Floor of a benchtop water bath's cabinet. Datum: underside of the floor, at the middle of the cabinet's front face; x right, y back, z up. Sizes in mm.

- Carries the filled bath, 285 N, on four rubber feet with M4 screws at x ±96, y 36 and 364
- Side panels: inner faces at x ±139, from y 45 to 399; at both ends a flange 1 mm thick turns in to x ±123
- Rear panel: inner face at y 399, M4 screws at x −45 and 85, z 13
- Front console: inner face at y 1, M4 screws from below at x −120, 0 and 120, y 13
- Pump: M4 bolts at x −103 and −37, y 130
- Hose anchor post at (113, 140), a self-clinching M4 standoff for a 7.1 mm hole
- Hose pocket: M4 screws from below at (50, 25) and (66, 25)
- Two M4 earth studs, at (−35, 345) and (−15, 325)
- Water may leak from above and must not collect; the console draws its cooling air from below
- 300 a year

Four feet share 285 N, about 71 N each, and side panels, rear panel, console and pump all fasten to this floor. I laser-cut it from 2 mm DC01 steel and fold it. It is powder-coated only after the nuts and studs are pressed in and the side panels spot-welded on, with the threads and the earth studs' seats masked.

Rims 20 mm high turn up at the front, at the rear and, from y 49 back, along both sides. They stiffen the sheet, give the side panels a face for spot welds and take the rear panel's screws. Ahead of y 44 the floor continues as a tongue 268 mm wide. It reaches under the console, so the front feet can stand at y 36 and the console can be screwed on from below.

Screws that must be worked from one side get 5.4 mm holes for self-clinching nuts; the pocket's screws pass through 4.5 mm holes into nuts of its own. Two rows of eleven slots, 28 × 3 mm, let leaks out and air in. All bends have a 2 mm inside radius, one sheet thickness.

The model, in FreeCAD:

```python
"""Base."""

import FreeCAD as App
import Part
from FreeCAD import Vector

T = 1
BASE_T = 2
PLATE = 3
CLEAR, CLINCH = 4.5, 5.4  # holes for an M4 screw and for its self-clinching nut
WIDTH = 280
DEPTH = 400
HALF = WIDTH / 2
SEAM_Y = 45
FLANGE = 17
BASE_RIM = 20
BASE_FRONT = 1.5
FEET = [(x, y) for x in (-96, 96) for y in (36, 364)]
SILL_SCREWS, SILL_H = (-45, 85), 13
POCKET_SCREWS = [(50, 25), (66, 25)]
CONSOLE_SCREWS = [(x, 13) for x in (-120, 0, 120)]
WEEP_YS = (64, 296)
SUCTION = (-70, 340)
SLOT_W = 3
SLOT_L = 28
SLOT_PITCH = 10
PUMP = (SUCTION[0], 185)
PUMP_BOLTS, EARTH_STUDS = [(PUMP[0] + x, PUMP[1] - 55) for x in (-33, 33)], [(-35, 345), (-15, 325)]
LOOP_X = 95
ANCHOR = (LOOP_X + 18, 140)
ANCHOR_HOLE = 7.1
UP = Vector(0, 0, 1)


def fold(points, t, along):
    """Makes a bent strip: one face follows the points, the metal lies to their left, the bends are one thickness inside."""
    near = [Vector(*point) for point in points]
    normal = Vector(along).normalize()
    lefts = [normal.cross(b - a).normalize() for a, b in zip(near, near[1:])]
    corners = list(zip(near, lefts[:1] + lefts, lefts + lefts[-1:]))
    far = [point + (before + after) * (t / (1 + before.dot(after))) for point, before, after in corners]
    strip = Part.Face(Part.makePolygon(near + far[::-1] + near[:1])).extrude(along)
    for bends, r in ((far[1:-1], t), (near[1:-1], 2 * t)):  # every bend turns left, so its inside is on the far face
        middles = [point + along * 0.5 for point in bends]
        edges = [e for e in strip.Edges if any(e.CenterOfMass.distanceToPoint(m) < 1e-4 for m in middles)]
        strip = strip.makeFillet(r, edges)
    return strip


def bore(points, d, axis=UP, depth=PLATE):
    """Makes the cutters for round holes, to that depth on both sides of the points."""
    return [Part.makeCylinder(d / 2, 2 * depth, Vector(*point) - axis * depth, axis) for point in points]


x, rear = HALF - T, DEPTH - T
start, end = rear - 2 * BASE_T, SEAM_Y + 2 * BASE_T
sides = fold(
    [(-x, start, BASE_RIM), (-x, start, 0), (x, start, 0), (x, start, BASE_RIM)], BASE_T, Vector(0, end - start, 0)
)
start, end = FLANGE + 1 - HALF, HALF - FLANGE - 1
back = fold([(start, SEAM_Y - T, 0), (start, rear, 0), (start, rear, BASE_RIM)], BASE_T, Vector(end - start, 0, 0))
start, end = 5 - x, x - 5
tongue = fold(  # it reaches under the console and carries the front feet
    [(start, BASE_FRONT, BASE_RIM), (start, BASE_FRONT, 0), (start, SEAM_Y - T, 0)], BASE_T, Vector(end - start, 0, 0)
)
base = sides.multiFuse([back, tongue]).removeSplitter()

r = SLOT_W / 2
h = SLOT_L / 2 - r
outline = Part.Wire([
    Part.LineSegment(Vector(r, -h, 0), Vector(r, h, 0)).toShape(),
    Part.Arc(Vector(r, h, 0), Vector(0, h + r, 0), Vector(-r, h, 0)).toShape(),
    Part.LineSegment(Vector(-r, h, 0), Vector(-r, -h, 0)).toShape(),
    Part.Arc(Vector(-r, -h, 0), Vector(0, -h - r, 0), Vector(r, -h, 0)).toShape(),
])
slot = Part.Face(outline).extrude(Vector(0, 0, BASE_T))
# leaks run out here, and air comes in for the console
cutters = [slot.translated(Vector(i * SLOT_PITCH, y, 0)) for y in WEEP_YS for i in range(-5, 6)]
cutters += bore(FEET + PUMP_BOLTS + CONSOLE_SCREWS, CLINCH)
cutters += bore(POCKET_SCREWS, CLEAR)
cutters += bore([ANCHOR], ANCHOR_HOLE)
cutters += bore(EARTH_STUDS, 4)
cutters += bore([(x, rear, SILL_H) for x in SILL_SCREWS], CLINCH, Vector(0, 1, 0))

result = base.cut(cutters)
Part.show(result)
```
